The output shaft of a small gearhead carries a belt pulley in front and is turned by a planet carrier behind. Take the rear face of its rear bearing as zero, forward positive.

- Two ball bearings of 6 mm bore: inner rings at 0 to 5 and 5.8 to 10.8 mm, 8.8 mm outside, with a spacer between.
- A 1 mm shim and a 6 x 0.7 mm circlip follow, ending at 12.5 mm. The clip needs a groove 5.7 mm in diameter and 0.8 wide.
- Pulley: 6 mm bore, 12.5 to 27 mm, held by an M2.5 set screw at 24.4 mm.
- Carrier: 7.0 mm bore with a 0.3 mm chamfer at its front end, 3.9 mm thick, front face at -0.4 mm.
- Torque 0.5 N m, reversing; 150 N across at 17.25 mm; 150 N rearward.
- Side play at the pulley matters, so the journals must be accurate.

Bending comes first. The belt pulls 8.95 mm ahead of the front bearing's centre, so a 6 mm shaft sees 150 x 8.95 / 21.2 = 63 MPa. That is low for 42CrMo4 hardened to 42 HRC. I harden it mainly so that the ground seats and the flat resist damage.

It is turned on a centre, and the centre hole stays in the tip. The bearing journal is ground to 6.003 mm, a light press in the inner rings. Ahead of the circlip groove the diameter drops to 5.97 mm, so that the pulley slides on. A flat 10 mm long, 2.5 mm from the axis, lies under the set screw.

At the rear, a collar of 7.8 mm diameter and 0.4 mm length stops the bearing on its inner ring only, and stops the carrier on its other side. The carrier's seat is 7.03 mm, a 0.03 mm press. Between the chamfers, 3.3 mm of it grips. Holding 0.5 N m at a friction of 0.1 takes about 20 MPa there, and the press gives several times that.

The part in CadQuery (millimetres):

```python
"""Output shaft. Origin: the shoulder that the rear bearing stands on."""

import cadquery as cq

FLANGE_L = 5.8
LEAD_IN = 0.3
SEAT_PRESS = 0.03
BEARING_PRESS = 0.003
SLIP = 0.03
OUT_CARRIER_T = 3.9
FLANGE_SPIGOT_L = 2.2
BOSS_L = 2.8
SHAFT_D, SHAFT_OUT = 6, 18.7
SHAFT_COLLAR_D, SHAFT_COLLAR_L, SHAFT_SEAT_D = 7.8, 0.4, 7
FLAT_L, FLAT_DEPTH, TIP_CHAMFER = 10, 0.5, 0.7
CENTRE_D, CENTRE_L, CENTRE_MOUTH = 1.6, 2.5, 2.4
OUT_SHIM = (6, 12, 1)  # DIN 988, made up at assembly to fill the gap between inner ring and circlip
CLIP_T, CLIP_GROOVE_D, CLIP_GROOVE_W = 0.7, 5.7, 0.8  # DIN 471
X_HUB = -FLANGE_L - FLANGE_SPIGOT_L
X_CLIP = BOSS_L + OUT_SHIM[2]

tip, groove, back = SHAFT_OUT - X_HUB, X_CLIP + CLIP_T - CLIP_GROOVE_W - X_HUB, SHAFT_COLLAR_L + OUT_CARRIER_T
shaft = (
    cq.Workplane("XY", origin=(0, 0, -back))
    .circle((SHAFT_SEAT_D + SEAT_PRESS) / 2)
    .extrude(OUT_CARRIER_T)
    .edges("<Z")
    .chamfer(LEAD_IN)
    .faces(">Z")
    .workplane()
    .circle(SHAFT_COLLAR_D / 2)
    .extrude(SHAFT_COLLAR_L)
    .faces(">Z")
    .workplane()
    .circle((SHAFT_D + BEARING_PRESS) / 2)
    .extrude(groove)
    .faces(">Z")
    .workplane()
    .circle(CLIP_GROOVE_D / 2)
    .extrude(CLIP_GROOVE_W)
    .faces(">Z")
    .workplane()
    .circle((SHAFT_D - SLIP) / 2)
    .extrude(tip - groove - CLIP_GROOVE_W)
    .edges(">Z")
    .chamfer(TIP_CHAMFER)
    .faces(">Z")
    .workplane()
    .cskHole(CENTRE_D, CENTRE_MOUTH, 60, depth=CENTRE_L)
)
flat = cq.Workplane("XY", origin=(SHAFT_D / 2 - FLAT_DEPTH, 0, tip - FLAT_L)).box(
    SHAFT_D, SHAFT_D, FLAT_L, centered=(False, True, False)
)

result = shaft.cut(flat)
```
